When a vineyard robot rocks over ruts, the camera frame on its left side sways. This member runs slantwise across the deck and stops that.

- Left end: an upright tube's flat rear face with one M6 thread, at x = 0, height 0.
- Right end: the flat front face of an angle with one M6 hole, at x = 400 mm, 258 mm lower. The angle slides to and fro on its rail, so it suits any depth of the member up to 31 mm, where it meets a post behind it.
- The two faces look toward each other, with the member between them.
- Load: 400 N, push and pull.
- It must go on and off with hand tools, and the screws must not crush it.
- Five a year, in all weathers.

Push decides the section, since a flat strip would buckle sideways. I take 19.05 mm square 6063 tube with a 1.5 mm wall. Over the 476 mm between screws it buckles at π² × 69,000 × 5,445 / 476² = 16 kN, forty times the load.

A screw clamped through both walls would squash the tube. So each end has an 11 mm hole in one wall, which lets the M6 head in, and a 6.6 mm hole in the other, on which the head bears. The screw stays short and only one wall is clamped.

The two fixings face each other, so the large holes are on opposite sides. At the weakest section, through one such pair, 79 mm² remain and carry 5 MPa on average.

The tube runs 14 mm past each screw, 504 mm in all, sawn square.

The part in build123d (millimetres):

```python
"""Brace. It lies along z from its sawn left end, so the brief's left fixing is at z = 14; y points to the robot's rear."""

import math
from build123d import *

TUBE, TUBE_WALL = 38.1, 2  # square tube of the camera frame
CLEAR = {3: 3.4, 4: 4.5, 5: 5.5, 6: 6.6, 8: 9, 10: 11}  # clearance holes, ISO 273
RAIL_X = 200
BRACE, BRACE_WALL, BRACE_Z, BRACE_END, BRACE_ACCESS = 19.05, 1.5, (780, 522), 14, 11
BRACE_SPAN = math.hypot(2 * RAIL_X, BRACE_Z[0] - BRACE_Z[1])
Y = Vector(0, 1, 0)
STANDING = (Align.CENTER, Align.CENTER, Align.MIN)


def aim(at, way, across=None):
    """A place whose z points along way."""
    return Plane(at, x_dir=across, z_dir=way).location


def drill(d, depth, way, places):
    """Holes that start at the places and run along way."""
    with Locations(*[aim(p, way) for p in places]):
        Cylinder(d / 2, depth, align=STANDING, mode=Mode.SUBTRACT)


def square_tube(length, size=TUBE, wall=TUBE_WALL):
    """Along z from 0."""
    with BuildPart() as tube:
        with BuildSketch():
            Rectangle(size, size)
            Rectangle(size - 2 * wall, size - 2 * wall, mode=Mode.SUBTRACT)
        extrude(amount=length)
    return tube.part


with BuildPart() as brace:
    add(square_tube(BRACE_SPAN + 2 * BRACE_END, BRACE, BRACE_WALL))
    for side, z in ((1, BRACE_END), (-1, BRACE_END + BRACE_SPAN)):  # each screw's head passes one wall and bears on the other
        drill(CLEAR[6], BRACE, -side * Y, [(0, side * BRACE / 2, z)])
        drill(BRACE_ACCESS, BRACE_WALL, -side * Y, [(0, side * BRACE / 2, z)])

result = brace.part
```
